- Upper housing of a small steering servo; closes the gear train and hangs the servo in its tray. 20,000 a year.
- Datum: case centre, z up from the floor. It stands on a 40.5 × 20.3 mm band at z = 9.6.
- Output at (11.2, 0): bearing 6 × 10 × 2.5, underside z = 20.5, 140 N radial; gear 15.9 mm across, z = 11.8 to 17.
- Bushes for 2.5 mm seats, undersides z = 21.8: (2.04, 2.89), 2.2 long; (−4.70, 3.06) and (−6.16, −3.53), 1.2 long.
- Wheels to clear, in the order of the bushes: 11.3 mm across, z = 17.5 to 20.2; 11.3 mm, z = 20.6 to 21.5; 8.9 mm, z = 17.5 to 18.4.
- Gear deck, top z = 11.6, which the cover holds down at the corners; its hood, 17.7 mm across at (−10.25, 0) but cut back 0.1 mm clear of the corner posts, rises to z = 17.2.
- Pegs 2.48 × 2.5 high: (2.5, −6) from z = 11.6; (−16, 0) from z = 17.2.
- The 6 mm output shaft leaves through the roof; a label 10.4 × 16 × 0.2 mm lies on top at (−11.2, 0).
- Seats within 0.03 mm; the maker's moulds hold 0.1.
- Stop pin, 1.5 mm, radius 5.45, z = 17 to 19: halt it 90° either side of +x, at 171 N.
- Four 2 mm thread-forming screws from below at (±17.8, ±7.65), tips z = 20.1.
- Tray face z = 15.5; screws on 49 × 10, grommets for 4.7 mm holes.

The cover is a deep box full of bosses that also has to place a bearing and three bushes within 0.03 mm. Moulding in PA6-GF30 gives the box, with 1 mm walls and 0.5° of draft. It does not give the accuracy, so the seats are moulded 0.15 mm short and milled in one set-up with the peg holes.

One peg gets a round hole. The other gets a slot 0.3 mm longer than wide, pointing at the first, so their spacing cannot jam.

The end wall is hollowed to 16.4 mm round the output gear, which leaves a running gap of about 0.2 mm. Two blocks stop the pin; they are cored so that the outer wall does not sink. Corner posts hold the screws over about 8 mm of thread.

The tabs are 2.1 mm thick with a rib on top. Their grommet holes open to the ends through 3.3 mm slots. Under them the end walls lean the other way, because the core forms them.

The part in build123d (millimetres):

```python
"""Top cover with its seats finished. stock is what the mould leaves in them for milling, here 0."""

from math import acos, atan2, cos, degrees, dist, radians, sin, tan
from build123d import *

CASE_L, CASE_W, CASE_R = 40.5, 20.3, 1.0
WALL, DRAFT, FIT = 1.0, 0.5, 0.05
UPPER_SEAM = 9.6
ROOF = 23.6
ROOF_KNEES, ROOF_ENDS, ROOF_EDGE_R, ROOF_BLEND_R = (-5.0, 10.5), (22.2, 21.8), 0.7, 15.0
TAB_SPAN, TAB_W, TAB_Z, TAB_T, TAB_R = 54.6, 18.5, 15.5, 2.1, 0.8
MOUNT_PITCH, MOUNT_D, MOUNT_SLOT, SLOT_EDGE_R = (49.0, 10.0), 4.7, 3.3, 0.3
RIB_SPAN, RIB_W, RIB_H, RIB_EDGE_R = 49.4, 1.5, 1.0, 0.2
PAD_TOP, PAD_X, PAD_L, PAD_W, PAD_R, PAD_SLOPE, PAD_FLARE = 24.6, -11.2, 12.2, 17.4, 1.0, 1.0, 0.2
LABEL_L = 10.4
LABEL_W = 16.0
LABEL_R = 0.9
LABEL_RECESS = 0.3
PIN_BOSS_D, PIN_BOSS_TOP, PIN_BOSS_R, BOSS_EDGE_R = 3.7, 24.85, 0.45, 0.25
COLLAR_D, COLLAR_TOP, RING_D, RING_TOP, SHAFT_HOLE = 10.7, 24.0, 9.9, 24.3, 6.15
SCREW_PITCH = (35.6, 15.3)
SCREW_L = 18.0
SCREW_SEAT = 2.1
SCREW_HOLE = 2.3
SCREW_PILOT = 1.75
POST_R = 1.9
TIP_ROOM, LEAD_IN, SEAT_WALL, INSIDE_R = 0.6, 0.3, 0.8, 0.3
CEILING_KNEES = (-8.0, 10.5)
GEAR_ROOM_D = 16.4
FLOOR_PEG_AT = (2.5, -6.0)
HOOD_PEG_AT = (-16.0, 0.0)
PEG_D = 2.5
PEG_H = 2.5
PEG_SLOT = 0.3
SEAT_STOCK = 0.15
MESHES = ((0.3, 8, 28), (0.3, 9, 36), (0.3, 9, 36), (0.4, 10, 38))
CENTRES = [module * (pinion + wheel) / 2 for module, pinion, wheel in MESHES]
OUTPUT_AT, MOTOR_AT = (11.2, 0.0), (-10.25, 0.0)
THIRD_BEARING, SECOND_BEARING = 162.5, 178.5  # directions from each axis to the one before it


def polar(radius, angle, centre=(0, 0)):
    return centre[0] + radius * cos(radians(angle)), centre[1] + radius * sin(radians(angle))


def direction(start, end):
    return degrees(atan2(end[1] - start[1], end[0] - start[0]))


THIRD_AT = polar(CENTRES[3], THIRD_BEARING, OUTPUT_AT)
SECOND_AT = polar(CENTRES[2], SECOND_BEARING, THIRD_AT)
SPAN = dist(MOTOR_AT, SECOND_AT)
STAGGER = degrees(acos((CENTRES[0] ** 2 + SPAN**2 - CENTRES[1] ** 2) / (2 * CENTRES[0] * SPAN)))
FIRST_AT = polar(CENTRES[0], direction(MOTOR_AT, SECOND_AT) - STAGGER, MOTOR_AT)
DECK_TOP, HOOD_TOP, UPPER_BUSH_Z = 11.6, 17.2, 21.8
END_PLAY = 0.1
BUSH_D = 2.5
BUSH_CHAMFER = 0.1
LONG_BUSH = 2.2
SHORT_BUSH = 1.2
FAST = dict(mesh=1, length=UPPER_BUSH_Z - HOOD_TOP - 2 * END_PLAY, teeth=3.3, stub=2.7, face=0.9, neck=None, bush=SHORT_BUSH)
SLOW = dict(mesh=3, length=UPPER_BUSH_Z - DECK_TOP - 2 * END_PLAY, teeth=5.8, stub=4.0, face=2.7, neck=1.8, bush=LONG_BUSH)
GEARS = {1: dict(FAST, at=FIRST_AT, floor=HOOD_TOP), 2: dict(FAST, at=SECOND_AT, floor=HOOD_TOP), 3: dict(SLOW, at=THIRD_AT, floor=DECK_TOP)}
UPPER_BEARING, UPPER_BEARING_Z = (6.0, 10.0, 2.5), 20.5  # MR106: 140 of 218 N
UPPER_SEAT_D = UPPER_BEARING[1] - 0.03
RING_T, RING_RELIEF = 0.5, 0.2  # keep a shoulder off the bearing's other ring
STOP_D = 1.5
STOP_BLOCK_L, STOP_BLOCK_WALL, STOP_BLOCK_Z = 3.0, 0.9, 17.5  # hard stops 180 degrees apart
ON_FLOOR = (Align.CENTER, Align.CENTER, Align.MIN)


def level(z):
    return Plane.XY.offset(z)


def eaves(part):
    """The edges where the roof meets the walls."""
    return [e for e in part.edges() if e.bounding_box().min.Z > TAB_Z and (abs(e.center().Y) > 1 or abs(e.center().X) > CASE_L / 2 - 2 * WALL)]


def roof_sketch(drop, knees):
    """The cover's side view, lowered by drop."""
    half = CASE_L / 2
    with BuildSketch(Plane.XZ) as side:
        Polygon((-half, 0), (half, 0), (half, ROOF_ENDS[1] - drop), (knees[1], ROOF - drop), (knees[0], ROOF - drop),
                (-half, ROOF_ENDS[0] - drop), align=None)
        fillet(side.vertices().group_by(Axis.Y)[-1], ROOF_BLEND_R)
    return side.sketch


def corner_sketch(reach, radius):
    """Four blocks that fill the case's corners and stand reach inside the screws."""
    with BuildSketch() as corners:
        with GridLocations(SCREW_PITCH[0] + 2 * reach, SCREW_PITCH[1] + 2 * reach, 2, 2):
            RectangleRounded(4 * reach, 4 * reach, radius)
    return corners.sketch


def make_seat(diameter, depth, lead_in, stock):
    """The room of a blind seat, from its chamfered mouth at the origin up."""
    radius = diameter / 2
    with BuildPart() as seat:
        with BuildSketch(Plane.XZ):
            Polygon((0, 0), (radius + lead_in, 0), (radius - stock, lead_in + stock), (radius - stock, depth - stock), (0, depth - stock), align=None)
        revolve(axis=Axis.Z)
    return seat.part


def peg_slot_sketch(stock=0.0):
    """The cover's slot for the hood's peg; it points at the other peg."""
    with BuildSketch() as slot:
        with Locations(HOOD_PEG_AT):
            SlotCenterToCenter(PEG_SLOT, PEG_D - 2 * stock, rotation=direction(HOOD_PEG_AT, FLOOR_PEG_AT))
    return slot.sketch


def make_cover_room():
    """The hollow of the top cover, with its posts, bosses and stop blocks."""
    height, ceiling = PAD_TOP - UPPER_SEAM, ROOF - WALL
    with BuildPart() as room:
        with BuildSketch(level(UPPER_SEAM)):
            RectangleRounded(CASE_L - 2 * WALL, CASE_W - 2 * WALL, CASE_R / 2)
        extrude(amount=height, taper=DRAFT)
        extrude(roof_sketch(WALL, CEILING_KNEES), amount=CASE_W, both=True, mode=Mode.INTERSECT)
        fillet(eaves(room), INSIDE_R)
        with BuildSketch(level(TAB_Z)):
            with Locations((PAD_X - WALL / 2, 0)):
                RectangleRounded(PAD_L - 3 * WALL, PAD_W - 2 * WALL, PAD_R)
        extrude(amount=PAD_TOP - LABEL_RECESS - WALL - TAB_Z, taper=DRAFT)
        fillet(room.edges().group_by(Axis.Z)[-1], INSIDE_R)
        # the end wall is hollowed for the output gear
        with BuildSketch(level(UPPER_SEAM)):
            with Locations(OUTPUT_AT):
                Circle(GEAR_ROOM_D / 2)
        extrude(amount=STOP_BLOCK_Z - UPPER_SEAM, taper=DRAFT)
        # screw posts, which also press the deck down
        with BuildSketch(level(DECK_TOP)):
            add(corner_sketch(POST_R, POST_R))
        extrude(amount=PAD_TOP - DECK_TOP, taper=-DRAFT, mode=Mode.SUBTRACT)
        # stop blocks, cored so that the wall behind them does not sink
        inner = UPPER_BEARING[1] / 2 + END_PLAY
        with BuildSketch(level(STOP_BLOCK_Z)):
            with Locations((OUTPUT_AT[0] - (STOP_D + STOP_BLOCK_L) / 2, 0)), GridLocations(0, CASE_W / 2 + inner, 1, 2):
                Rectangle(STOP_BLOCK_L, CASE_W / 2 - inner)
                RectangleRounded(STOP_BLOCK_L - 2 * STOP_BLOCK_WALL, CASE_W / 2 - inner - 2.5 * WALL, INSIDE_R, mode=Mode.SUBTRACT)
        extrude(amount=ceiling - STOP_BLOCK_Z, taper=-DRAFT, mode=Mode.SUBTRACT)
        # bosses for the bearing and the bushes
        with Locations((*OUTPUT_AT, UPPER_BEARING_Z)):
            Cylinder(UPPER_BEARING[1] / 2 + WALL, ROOF - UPPER_BEARING_Z, align=ON_FLOOR, mode=Mode.SUBTRACT)
        with Locations(*[(*gear["at"], UPPER_BUSH_Z) for gear in GEARS.values()]):
            Cylinder(BUSH_D / 2 + SEAT_WALL, ROOF - UPPER_BUSH_Z, align=ON_FLOOR, mode=Mode.SUBTRACT)
        # tubes for the deck's pegs; a rib ties the long one to the wall
        with BuildSketch(level(DECK_TOP + LEAD_IN)):
            with Locations(FLOOR_PEG_AT):
                Circle(PEG_D / 2 + SEAT_WALL)
                Rectangle(SEAT_WALL, CASE_W / 2, align=(Align.CENTER, Align.MAX))
        extrude(amount=ROOF - DECK_TOP, taper=-DRAFT, mode=Mode.SUBTRACT)
        with BuildSketch(level(HOOD_TOP + LEAD_IN)):
            with Locations(HOOD_PEG_AT):
                Circle((PEG_D + PEG_SLOT) / 2 + SEAT_WALL)
        extrude(amount=ROOF - HOOD_TOP, taper=-DRAFT, mode=Mode.SUBTRACT)
    return room.part


stock = 0.0

lean = tan(radians(DRAFT)) * (TAB_Z - UPPER_SEAM)
with BuildPart() as cover:
    with BuildSketch(level(UPPER_SEAM)):
        RectangleRounded(CASE_L, CASE_W, CASE_R)
    extrude(amount=PAD_TOP - UPPER_SEAM, taper=DRAFT)
    extrude(roof_sketch(0, ROOF_KNEES), amount=CASE_W, both=True, mode=Mode.INTERSECT)
    fillet(eaves(cover), ROOF_EDGE_R)
    # under the tabs the end walls are drafted the other way, as the core forms them
    with BuildSketch(Plane.XZ):
        Polygon((CASE_L / 2 - 2 * lean, UPPER_SEAM), (CASE_L, UPPER_SEAM), (CASE_L, TAB_Z), (CASE_L / 2 - lean, TAB_Z), align=None)
        mirror(about=Plane.YZ)
    extrude(amount=CASE_W, both=True, mode=Mode.SUBTRACT)
    # mounting tabs, for a standard servo tray with holes on 49 x 10
    with BuildSketch(level(TAB_Z)) as tabs:
        RectangleRounded(TAB_SPAN, TAB_W, TAB_R)
        with GridLocations(*MOUNT_PITCH, 2, 2):
            Circle(MOUNT_D / 2, mode=Mode.SUBTRACT)
        with GridLocations(TAB_SPAN, MOUNT_PITCH[1], 2, 2):
            Rectangle(TAB_SPAN - MOUNT_PITCH[0], MOUNT_SLOT, mode=Mode.SUBTRACT)
        fillet([v for v in tabs.vertices() if abs(abs(abs(v.Y) - MOUNT_PITCH[1] / 2) - MOUNT_SLOT / 2) < 0.01], SLOT_EDGE_R)
    extrude(amount=TAB_T)
    with BuildPart() as rib:
        with BuildSketch(level(TAB_Z + TAB_T)):
            SlotOverall(RIB_SPAN, RIB_W)
        extrude(amount=RIB_H, taper=2 * DRAFT)
        fillet(rib.edges().group_by(Axis.Z)[-1], RIB_EDGE_R)
    # label pad, and the boss over the second gear that runs into it
    with BuildSketch(level(min(ROOF_ENDS))):
        with Locations((PAD_X - (PAD_SLOPE - PAD_FLARE) / 2, 0)):
            RectangleRounded(PAD_L + PAD_SLOPE + PAD_FLARE, PAD_W + 2 * PAD_FLARE, PAD_R)
    with BuildSketch(level(PAD_TOP)):
        with Locations((PAD_X, 0)):
            RectangleRounded(PAD_L, PAD_W, PAD_R)
    loft(ruled=True)
    for at, top in ((SECOND_AT, PAD_TOP), (THIRD_AT, PIN_BOSS_TOP)):
        with BuildSketch(level(ROOF - WALL)):
            with Locations(at):
                Circle(PIN_BOSS_D / 2)
        extrude(amount=top - ROOF + WALL, taper=2 * DRAFT)
    fillet(cover.edges().filter_by_position(Axis.Z, PAD_TOP - 0.01, PAD_TOP + 0.01), BOSS_EDGE_R)
    fillet(cover.edges().group_by(Axis.Z)[-1], PIN_BOSS_R)
    with BuildSketch(level(PAD_TOP)):
        with Locations((PAD_X, 0)):
            RectangleRounded(LABEL_L + 4 * FIT, LABEL_W + 4 * FIT, LABEL_R)
    extrude(amount=-LABEL_RECESS, mode=Mode.SUBTRACT)
    # conical collar round the output
    rise = COLLAR_TOP - min(ROOF_ENDS)
    with Locations((*OUTPUT_AT, min(ROOF_ENDS))):
        Cone(COLLAR_D / 2 + rise, COLLAR_D / 2, rise, align=ON_FLOOR)
    with Locations((*OUTPUT_AT, COLLAR_TOP)):
        Cylinder(RING_D / 2, RING_TOP - COLLAR_TOP, align=ON_FLOOR)
    add(make_cover_room(), mode=Mode.SUBTRACT)
    # seats of the bearing and the bushes
    with Locations((*OUTPUT_AT, UPPER_BEARING_Z)):
        add(make_seat(UPPER_SEAT_D, UPPER_BEARING[2], LEAD_IN, stock), mode=Mode.SUBTRACT)
        Cylinder(UPPER_BEARING[1] / 2 - RING_T, UPPER_BEARING[2] + RING_RELIEF, align=ON_FLOOR, mode=Mode.SUBTRACT)
        Cylinder(SHAFT_HOLE / 2 - stock, RING_TOP - UPPER_BEARING_Z, align=ON_FLOOR, mode=Mode.SUBTRACT)
    for gear in GEARS.values():
        with Locations((*gear["at"], UPPER_BUSH_Z)):
            add(make_seat(BUSH_D, gear["bush"], BUSH_CHAMFER, stock), mode=Mode.SUBTRACT)
    # hole and slot for the pegs, each cored on up to the roof; screw pilots
    for at, z, length in ((FLOOR_PEG_AT, DECK_TOP + LEAD_IN, PEG_D), (HOOD_PEG_AT, HOOD_TOP + LEAD_IN, PEG_D + PEG_SLOT)):
        with Locations((*at, z)):
            Cone(length / 2 + LEAD_IN, PEG_D / 2 - SEAT_STOCK, (length - PEG_D) / 2 + LEAD_IN + SEAT_STOCK, align=ON_FLOOR, mode=Mode.SUBTRACT)
        with BuildSketch(level(z)):
            with Locations(at):
                Circle(PEG_D / 2 - SEAT_STOCK - FIT)
        extrude(amount=ROOF - WALL - z, taper=DRAFT, mode=Mode.SUBTRACT)
    with Locations((*FLOOR_PEG_AT, DECK_TOP + LEAD_IN)):
        Cylinder(PEG_D / 2 - stock, PEG_H - stock, align=ON_FLOOR, mode=Mode.SUBTRACT)
    with BuildSketch(level(HOOD_TOP + LEAD_IN)):
        add(peg_slot_sketch(stock))
    extrude(amount=PEG_H - stock, mode=Mode.SUBTRACT)
    with BuildSketch(level(DECK_TOP)):
        with GridLocations(*SCREW_PITCH, 2, 2):
            Circle(SCREW_PILOT / 2)
    extrude(amount=SCREW_SEAT + SCREW_L + TIP_ROOM - DECK_TOP, taper=DRAFT, mode=Mode.SUBTRACT)
    with Locations((0, 0, DECK_TOP)), GridLocations(*SCREW_PITCH, 2, 2):
        Cone(SCREW_HOLE / 2, SCREW_PILOT / 2 - FIT, TIP_ROOM, align=ON_FLOOR, mode=Mode.SUBTRACT)

result = cover.part
```
